A palletizing robot stands on a welded pedestal of four posts. This part joins the posts' lower ends to the machine's base deck. Positions are from the robot's swing axis, x toward the infeed.

1. Posts: 100 mm square, centred at x -305 and 178, y ±188.
2. Deck: flat steel with M16 nuts beneath 18 mm holes at (-170, ±195), (45, ±195), (-305, ±80) and (178, ±80).
3. Covers and a backplate lie flat against the frame at x -355 and 228 and at y ±238. Nothing may stand proud of these planes.
4. Load at the deck: 2.3 kN m of tilt and 2 kN m of twist, reversing with every carton.
5. The pedestal must stand without rocking or shims after welding.
6. Indoor use; 120 a year.

The posts and the cover planes settle the outline: 583 x 476 mm, so each post stands wholly on the plate and the covers lie flat. It is laser-cut from S235, which welds readily to the posts.

Welding four posts to a plate pulls it out of flat, so the underside is faced afterwards. The finished thickness is 24 mm.

The eight 18 mm holes lie between the posts, at least 58 mm from a post's face to the hole's centre, which leaves room for bolt heads and a key. Under 2.3 kN m of tilt the worst bolt sees about 2.3 x 10⁶ x 195 / 177,700 = 2.5 kN, little for an M16.

The middle does no work. A window of 355 x 260 mm with 40 mm corners takes out about 17 kg and leaves a ring to be faced, which bears on the deck near the bolts.

The part in OpenSCAD (millimetres):

```openscad
// Sole plate.

$fn = 96;

CLEAR_16 = 18;  // clearance hole for M16

SHEET = 2;
CELL_Y = 240;
SEAM_X = -305;
REAR_X = 230;
POST = 100;
END_T = 24;
FRAME_Y = CELL_Y - SHEET;
FRAME_X0 = SEAM_X - POST / 2;
FRAME_X1 = REAR_X - SHEET;
SOLE_BOLTS = concat(grid([-170, 45], both(195)), grid([SEAM_X, 178], both(80)));
SOLE_WINDOW = [[-240, 115], both(130)];
eps = 0.1;

function grid(us, vs) = [for (u = us, v = vs) [u, v]];

function both(v) = [-v, v];

module rounded_rectangle(x, y, r) {
    hull()
        for (u = [x[0] + r, x[1] - r], v = [y[0] + r, y[1] - r])
            translate([u, v]) circle(r);
}

module sole_plate() {
    difference() {
        linear_extrude(END_T)
            rounded_rectangle([FRAME_X0, FRAME_X1], both(FRAME_Y), 10);

        translate([0, 0, -eps])
            linear_extrude(END_T + 2 * eps)
                rounded_rectangle(SOLE_WINDOW[0], SOLE_WINDOW[1], 40);

        for (p = SOLE_BOLTS)
            translate([p[0], p[1], -eps])
                cylinder(d = CLEAR_16, h = END_T + 2 * eps);
    }
}

sole_plate();
```
